Where cables leave either end of a moving cable chain they must be gripped, so that the chain's motion never pulls on their connectors. The clamp presses them onto a flat metal plate with room for M4 threads and keeps the chain's lanes: from the chain's middle, 6 mm lines at 34, 26.5, 19, 4.5, -5 and -13 mm and 4 mm lines at 11.5, -20, -26 and -32 mm, of which the two at 4.5 and -5 stay empty until the user adds a tool cable and an air hose. The stage moves all shift in a clean room at 15 to 30 °C, and with one clamp at each end of the chain 120 are made a year.

Ten lines of two sizes need an even grip that doesn't cut their jackets. A bar with one groove per line does this with two screws, provided that it stays straight between them.

Each groove is as wide as its line and 0.9 of its diameter deep: 5.4 mm for the 6 mm lines and 3.6 mm for the 4 mm ones. Where the bar seats on the plate it squeezes a jacket by a tenth, however hard the screws are turned. The two empty grooves do no harm.

Acetal is smooth against the jackets and mills cleanly, even where only 1.5 mm stands between neighbouring grooves.

The bar is 12 mm wide and 35 mm high, which leaves 29.6 mm over the deepest groove. M4 screws at ±42 mm lie outside the outermost lines, and the bar ends 6 mm beyond them, at 96 mm long. Their heads are sunk 25 mm, so that M4 x 16 screws reach 6 mm into the plate.

The height keeps the grip even. At an estimated 30 N for each 6 mm line and 20 N for each 4 mm one, ten lines push back with 260 N. Over the 84 mm between the screws, a bar only 10 mm high, with 4.6 mm of acetal (2800 N/mm²) over its grooves, would bow about 1.5 mm even with its ends held rigid, more than the whole squeeze of 0.6 mm, and barely grip the middle lines. With 29.6 mm the second moment of area is 12 x 29.6³ / 12 = 25,900 mm⁴. Even with its ends free to tilt, the bar then bows 5 x 260 x 84³ / (384 x 2800 x 25,900) = 0.03 mm, and shear adds 0.01 mm. When creep has halved the acetal's stiffness, that is still less than 0.1 mm. There is free room above both clamps.

The part in CadQuery (millimetres):

```python
"""Chain clamp."""

import cadquery as cq

CLEARANCE = {3: 3.4, 4: 4.5, 5: 5.5, 6: 6.6, 8: 9, 10: 11}
COUNTERBORE = {3: 6.5, 4: 8, 5: 10, 6: 11, 10: 18}
MOTOR_D = 6
TRUNK_D = 6
ENCODER_D = 4
EARTH_D = 4
TOOL_LINE_D = 6  # the chain and its clamps keep a way free for the tool's cable and one for its air hose
Y_LINES = {
    "Y1 motor": (MOTOR_D, 34), "Y2 motor": (MOTOR_D, 26.5), "X motor": (MOTOR_D, 19), "earth": (EARTH_D, 11.5),
    "trunk": (TRUNK_D, -13), "Y2 encoder": (ENCODER_D, -20), "X encoder": (ENCODER_D, -26), "Y1 encoder": (ENCODER_D, -32),
}
Y_LANES = {**Y_LINES, "tool air": (TOOL_LINE_D, 4.5), "tool cable": (TOOL_LINE_D, -5)}
CLAMP_W = 12
CLAMP_H = 35  # keeps the bar straight between its screws, so that it grips the middle lines too
CLAMP_GRIP = 10  # acetal under the heads of the screws
CLAMP_END = 6
CHAIN_CLAMP_SCREWS = (-42, 42)
CLAMP_GROOVE = 0.9  # a groove's depth in cable diameters, so that it squeezes the jacket

lanes = Y_LANES
screws = CHAIN_CLAMP_SCREWS

clamp = cq.Workplane("XY").box(
    CLAMP_W, screws[1] - screws[0] + 2 * CLAMP_END, CLAMP_H, centered=(True, True, False)
)
for diameter, lane in lanes.values():
    groove = cq.Workplane("XY", origin=(0, lane, 0)).box(
        CLAMP_W, diameter, CLAMP_GROOVE * diameter, centered=(True, True, False)
    )
    clamp = clamp.cut(groove)

clamp = (
    clamp.faces(">Z")
    .workplane(origin=(0, 0, CLAMP_H))
    .pushPoints([(0, y) for y in screws])
    .cboreHole(CLEARANCE[4], COUNTERBORE[4], CLAMP_H - CLAMP_GRIP)
)

result = clamp
```
